Design the bearing for a hand-turned dough roller where it passes through a sheet steel side plate. The plate is 1.2 mm thick with an 18 mm hole, and the roller's steel journal measures 14.85 mm. Taking the plate's inner face as datum, the roller's end has a recess 22 mm in diameter, whose floor lies 1.4 mm inward. The bearing must also limit the roller's end float there. Outward, a gear begins at 2.3 mm.

The load reaches 350 N at about one turn a second. Flour is about, and grease must be food-grade. The bearing goes in before the roller and has to stay put while the plate is handled. There are two in a machine, so 200,000 a year.

Slow turning, light load and flour suit acetal, which runs on steel with little grease. At this volume it is injection moulded.

The bore is 15 mm, 0.15 mm over the journal. The bearing is 3.2 mm long, so the pressure is 350 / (15 x 3.2) = 7.3 MPa. Against the plate's edge it is 350 / (18 x 1.2) = 16 MPa.

A flange 20.5 mm across and 1.2 mm thick sits in the roller's recess and leaves 0.2 mm to its floor, which limits the end float. Outside the plate a barb stands 0.3 mm proud, behind a groove 1.24 mm wide that takes the 1.2 mm plate. The nose tapers to 17.8 mm, so the bush snaps in and needs no other fixing. It ends 2 mm out, clear of the gear. The barb is an undercut, so the mould has two side jaws.

CAD program (CadQuery, mm):

```python
"""Bush."""

import cadquery as cq

PLATE_T = 1.2
BUSH = BUSH_BORE, BUSH_D, BUSH_FLANGE, BUSH_BARB = 15, 18, 20.5, 0.3
BUSH_L = 2
BUSH_FLANGE_T = 1.2
BUSH_GROOVE = PLATE_T + 0.04


def turned(points):
    """A body of revolution about Z, from (radius, height) corners."""
    return cq.Workplane("XZ").polyline(points).close().revolve(360, (0, 0, 0), (0, 1, 0))


def make_bush(bore, outside, flange, barb):
    """Snaps into a plate, flange inside."""
    r, outer = bore / 2, outside / 2
    return turned([(r, -BUSH_FLANGE_T), (flange / 2, -BUSH_FLANGE_T), (flange / 2, 0), (outer, 0), (outer, BUSH_GROOVE),
                   (outer + barb, BUSH_GROOVE), (outer + barb, BUSH_GROOVE + 0.15), (outer - 0.1, BUSH_L), (r, BUSH_L)])


result = make_bush(*BUSH)
```
